- The side frame of a hanging glider seat: it carries the seat, back and arm on one side down to two swinging links.
- Datum: the front link's pivot axis; sizes are mm rearward, then up.
- M8 pivot bolts cross at (0, 0) and (459, 0).
- M8 frame bolts cross at (−60, 361) for the seat, (463, 457) for the back, and (−82, 288) and (533, 260) for cross members.
- An armrest of 40 × 14 mm flat aluminium tube joins at (10, 525) and (473, 546). It rises rearward at 13° at the front joint and falls at 8° at the rear one.
- Each bolt clamps with about 7.5 kN.
- Load: 555 N from the sitter, two thirds of it at the back's bolt; also 700 N on the middle of the armrest.
- The datum is 65 mm above the floor at rest.
- Outdoors; 40,000 a year.

All these points lie on one open line, so the front post, bottom rail and rear post can be a single bent tube with no welds at the lower corners, where the bending is high. I use extruded 6063, 40 × 14 mm with three cavities, bent soft over its thin side and aged after welding.

The bolts cross the 40 mm width. The narrow edges are 3 mm thick, so they bear the clamp load without sleeves.

The lower bends have a 75 mm radius, and the pivot holes are at least 39 mm from where they begin. The rear bend reaches 135 mm behind the back's bolt. With 370 N there it sees 50 Nm, and half the armrest's load adds 44. On a modulus of 890 mm³ that is about 105 MPa, against a yield of 170.

The tops are mitred to halve the corner with the armrest. Three 3 mm holes under the bottom rail drain one cavity each.

The model, in CadQuery:

```python
"""Side loop. The origin is on the floor, 149 mm behind the brief's datum and 65 mm below it; y runs rearward and z up."""

from math import acos, cos, degrees, radians, sin, tan
import cadquery as cq


def ahead(point, length, angle):
    """The (y, z) that lies so far from a point, at an angle above the rearward horizontal."""
    return point[0] + length * cos(radians(angle)), point[1] + length * sin(radians(angle))


TUBE_W, TUBE_T, TUBE_R = 40, 14, 1
TUBE_WALL, TUBE_EDGE, TUBE_WEB, CAVITY_R = 1.9, 3, 1.4, 0.5  # three cavities
GROOVE_X, GROOVE_R = 6.4, 0.6
CAVITY_X = (TUBE_W - 2 * TUBE_EDGE + TUBE_WEB) / 3
CAVITY = (CAVITY_X - TUBE_WEB, TUBE_T - 2 * TUBE_WALL)
VENT_D = 3  # vents for welding and drains for rain
PIVOT_HOLE = 8.5
BOLT_HOLE = 9
ARCH_Z = 238
PIVOT_Y = (-215, 377)
LINK_L, SPLAY = 185, 21
HANG = (SPLAY - 90, -SPLAY - 90)
UPPER = [(y, ARCH_Z) for y in PIVOT_Y]
LOWER = [ahead(pivot, LINK_L, angle) for pivot, angle in zip(UPPER, HANG)]
LOOP_Z = LOWER[0][1]
LOOP = [(-132, 605), (-232, 375, 800), (-280, LOOP_Z, 75), (482, LOOP_Z, 75), (311, 522, 100), (326, 625)]
LOOP_DRAIN = (0, sum(PIVOT_Y) / 2, LOOP_Z - TUBE_T / 2)
ARM_R = 1250
ARMREST = ((150, 624), -143, 333)  # crown, and the y of its two ends before they are mitred
CROSS_Z = (353, 325)
RAIL_H = 30
HIP, SEAT_TILT, BACK_ANGLE, KNEE_DROP = (272, 324), 12, 78, 30
JOINT_AT, JOINT_GAP = 135, 3
RAIL_BEND = 4 * RAIL_H  # the tightest bend of the rails that carry seat and back; their lines place two of the bolts
KNEE = ahead(HIP, -533, -SEAT_TILT)
SEAT = [ahead(KNEE, -62, KNEE_DROP), (*KNEE, RAIL_BEND), (*HIP, RAIL_BEND), ahead(HIP, JOINT_AT, BACK_ANGLE)]
BACK = [ahead(HIP, JOINT_AT + JOINT_GAP, BACK_ANGLE), (*ahead(HIP, 292, BACK_ANGLE), 600), (397, 786, 300), (402, 1046, RAIL_BEND), (492, 1115)]


def path(corners):
    """A line through these (y, z), each inner corner rounded to its own radius."""
    line = cq.Workplane("YZ").moveTo(*corners[0])
    for before, (y, z, radius), after in zip(corners, corners[1:-1], corners[2:]):
        corner = cq.Vector(y, z, 0)
        back = (cq.Vector(before[0], before[1], 0) - corner).normalized()
        on = (cq.Vector(after[0], after[1], 0) - corner).normalized()
        half = back.getAngle(on) / 2
        start = corner + back * (radius / tan(half))
        middle = corner + (back + on).normalized() * (radius / sin(half) - radius)
        end = corner + on * (radius / tan(half))
        line = line.lineTo(start.x, start.y).threePointArc((middle.x, middle.y), (end.x, end.y))
    return line.lineTo(*corners[-1]).wire().val()


def arm_path(crown, front_y, rear_y):
    centre = (crown[0], crown[1] - ARM_R)
    front, rear = (ahead(centre, ARM_R, degrees(acos((y - crown[0]) / ARM_R))) for y in (front_y, rear_y))
    return cq.Workplane("YZ").moveTo(*front).threePointArc(crown, rear).val()


def post_station(side, other):
    """Where a path or a height meets the front (0) or rear (1) post."""
    loop = path(LOOP)
    length = loop.Length()
    if not isinstance(other, cq.Shape):
        other = cq.Edge.makeLine(cq.Vector(0, -1000, other), cq.Vector(0, 1000, other))
    # walk down from the post's top, never further than the gap that is left
    travel, gap = 0, 1
    while gap > 1e-4:
        at = abs(side - travel / length)
        point = loop.positionAt(at)
        gap = cq.Vertex.makeVertex(*point.toTuple()).distance(other)
        travel += gap / 2
    return cq.Plane(origin=point, xDir=(1, 0, 0), normal=loop.tangentAt(at))


def mitre(side):
    """The plane that halves the corner between post and armrest; its z points into the post."""
    post = post_station(side, arm_path(*ARMREST))
    crown = ARMREST[0]
    spoke = post.origin - cq.Vector(0, crown[0], crown[1] - ARM_R)
    along = cq.Vector(0, spoke.z, -spoke.y).normalized()
    return cq.Plane(origin=post.origin, xDir=(1, 0, 0), normal=(post.zDir - along) * (1 - 2 * side))


def yz(plane):
    return plane.origin.y, plane.origin.z


RAIL_BOLTS = [yz(post_station(side, path(rail))) for side, rail in enumerate((SEAT, BACK))]
CROSS_BOLTS = [yz(post_station(side, z)) for side, z in enumerate(CROSS_Z)]


def cross_holes(points, diameter):
    """Holes across the chair at these (y, z)."""
    return cq.Workplane("YZ").pushPoints(points).circle(diameter / 2).extrude(TUBE_W, both=True)


def past(plane):
    """What is cut off a tube's end: all that lies just behind a plane."""
    return cq.Workplane(plane).rect(2 * TUBE_W, 2 * TUBE_W).extrude(-TUBE_W)


def tube(line):
    """The tube with its grooves and cavities, swept along a path."""
    start = cq.Plane(origin=line.positionAt(0), xDir=(1, 0, 0), normal=line.tangentAt(0))
    outline = (
        cq.Sketch()
        .rect(TUBE_W, TUBE_T)
        .vertices()
        .fillet(TUBE_R)
        .reset()
        .rarray(2 * GROOVE_X, TUBE_T, 2, 2)
        .circle(GROOVE_R, mode="s")
        .reset()
    )
    cavities = (
        cq.Workplane(start)
        .rarray(CAVITY_X, 1, 3, 1)
        .rect(CAVITY[0] - 2 * CAVITY_R, CAVITY[1] - 2 * CAVITY_R)
        .offset2D(CAVITY_R)
        .sweep(line)
    )
    return cq.Workplane(start).placeSketch(outline).sweep(line).cut(cavities)


drains = (
    cq.Workplane("XY", origin=LOOP_DRAIN)
    .rarray(CAVITY_X, 1, 3, 1)
    .circle(VENT_D / 2)
    .extrude(TUBE_T / 2)
)

result = (
    tube(path(LOOP))
    .cut(past(mitre(0)))
    .cut(past(mitre(1)))
    .cut(cross_holes(LOWER, PIVOT_HOLE))
    .cut(cross_holes(RAIL_BOLTS + CROSS_BOLTS, BOLT_HOLE))
    .cut(drains)
)
```
